The moving end of a drag chain must be carried beside a sliding saddle, so that its cables follow the axis.

Datum: an M5 thread in the saddle's flat top, x outward from the saddle and y toward the rear.

1. The saddle's side edge is at x 22. Its top is level with the chain end's upper face.
2. The chain end has two 3.4 mm holes, at x 39.5, y 7 and at x 48.5, y 1, through a bar 2 mm thick. It hangs below, and its screws go in from underneath.
3. Chain and cables pull with up to 10 N in any direction, at 50 mm/s.
4. Another screw head in the saddle begins at y 19.
5. 120 a year.

Saddle top and chain end share one level, so a flat strip laid over both joins them. I mill it from 4 mm 6061 and anodise it; there is nothing to bend.

It measures 66 x 22 mm and overhangs the saddle by 35 mm. An upward pull of 10 N at the chain's middle, 44 mm from the screw, bends it there with 440 N mm. Counting only the metal beside the countersink, that is about 15 MPa.

The chain's screws come from below, so the strip itself is threaded: two M3 holes through 4 mm, which is eight turns. Screws of 6 mm pass the 2 mm bar and end flush on top.

One countersunk M5 screw holds the strip to the saddle. A pull of 10 N along the travel acts 44 mm from it and tries to turn the strip with 0.44 N m, which a tightened M5 holds by friction. The countersink keeps the top flat.

CAD program (FreeCAD, mm):

```python
"""Chain bracket. The origin is the middle of its underside, which lies on the saddle's top.

x runs toward the saddle, against the brief's x, and the brief's datum, the M5 thread, is at x = 24, y = 0.
"""

import FreeCAD as App
import Part
from FreeCAD import Vector

CLEAR = {3: 3.4, 4: 4.5, 5: 5.5, 6: 6.6}
CSINK = {3: 6.72, 4: 8.96, 5: 11.2}  # ISO 10642 heads
CABINET_TOP = 305
TABLE_T = 10
TABLE_TOP = CABINET_TOP + TABLE_T
PAD_Z = 78
PLATE_T = 12
SADDLE_Z = TABLE_TOP + PAD_Z
BRACKET, BRACKET_T, BRACKET_AT, BRACKET_SCREW = (66, 22), 4, (-252, 251), 24
CHAIN_X = -272
CHAIN_H = 19
CHAIN_START = (240, SADDLE_Z + PLATE_T - CHAIN_H / 2)
CHAIN_END_HOLES = [(12, -4.5), (18, 4.5)]  # from the pin, along and across


def drilled(d, depth):
    return Part.makeCylinder(d / 2, depth, Vector(0, 0, -depth))


def countersunk(d, depth, proud=0):
    """The seat of an ISO 10642 head; the cone runs on by proud above it."""
    r = CSINK[d] / 2 + proud
    cone = Part.makeCone(0, r, r, Vector(0, 0, proud - r))
    return cone.fuse(drilled(CLEAR[d], depth))


BRACKET_CHAIN_SCREWS = [(CHAIN_X + b - BRACKET_AT[0], CHAIN_START[0] + a - BRACKET_AT[1]) for a, b in CHAIN_END_HOLES]

bracket = Part.makeBox(*BRACKET, BRACKET_T, Vector(-BRACKET[0] / 2, -BRACKET[1] / 2, 0))
bracket = bracket.makeFillet(1, [e for e in bracket.Edges if e.BoundBox.ZLength > BRACKET_T / 2])
for x, y in BRACKET_CHAIN_SCREWS:
    bracket = bracket.cut(Part.makeCylinder(3 / 2, BRACKET_T, Vector(x, y, 0)))
bracket = bracket.cut(countersunk(5, BRACKET_T).translated(Vector(BRACKET_SCREW, 0, BRACKET_T)))

result = bracket.removeSplitter()
Part.show(result)
```
